In a robot's wrist, a bevel gear sits in a flanged steel housing that is screwed into a cast body. Machining errors add up, so the gear's distance has to be corrected at assembly by a piece between flange and body.

- The gear's back must lie 24 mm from the wrist centre, within 0.04.
- The parts are made to leave a nominal 0.91 mm between housing and body.
- The housing's nose, 34.9 mm in diameter, passes through; the recess round it has a 50 mm bore.
- Six M3 screws on a 41.5 mm circle pass through and clamp it.
- Sealant is spread on both faces; grease is inside.
- The fitter must be able to choose the thickness on the bench, without a machine.
- One per robot, 400 robots a year.

The fitter needs a choice of thicknesses, not one accurate ring. I cut the same outline from stock steel gauges of 0.3 to 1.21 mm. One or two together give steps of 0.08 mm, so by nominal size the nearest is never more than 0.04 off. That leaves nothing for the sheet itself, which at 0.91 mm can be about 0.05 mm thicker or thinner. So the fitter picks by micrometer, not by gauge, and tries leaves from another sheet if none comes within 0.04. The nominal piece is 0.91 mm.

Flat DC01 sheet, laser cut, deburred and oiled, is enough: it is only squeezed. Deburring matters, since a raised edge would hold the faces apart and spoil the setting. The oil is only against rust in store: it is cleaned off with solvent before the sealant goes on. Where two pieces are used, sealant goes between them too.

The bore is 35.4 mm, 0.25 mm clear of the nose all round, and the outside is 49 mm, so it drops into the 50 mm recess. That leaves a band 6.8 mm wide for the sealant. Six 3.4 mm holes pass the M3 screws, with at least 1.35 mm of metal on the inner side.

The part in FreeCAD (millimetres):

```python
"""Trunnion shim; the trunnion is the flanged steel housing. z runs along its axis, away from the wrist centre; z = 0 is the face on the cast body, 28 mm from that centre."""

import math
import FreeCAD as App
import Part
from FreeCAD import Vector

SHIM = 0.91  # as drawn; the fitter picks one or two from the gauges 0.3 to 1.21, which gives steps of 0.08
CLEARANCE = {3: 3.4, 4: 4.5, 5: 5.5, 6: 6.6, 8: 9, 10: 11, 12: 13.5, 16: 18}


def polar(r, angle):
    return r * math.cos(math.radians(angle)), r * math.sin(math.radians(angle))


TRUNNION_D = 50
ROOM_MOUTH = 35
TRUNNION_CIRCLE = 41.5
bore = ROOM_MOUTH + 0.4
outside = TRUNNION_D - 1
circle = TRUNNION_CIRCLE
count = 6

leaf = Part.makeCylinder(outside / 2, SHIM)
leaf = leaf.cut(Part.makeCylinder(bore / 2, SHIM + 2, Vector(0, 0, -1)))
for k in range(count):
    x, y = polar(circle / 2, 360 * k / count)
    leaf = leaf.cut(Part.makeCylinder(CLEARANCE[3] / 2, SHIM + 2, Vector(x, y, -1)))

result = leaf
Part.show(result)
```
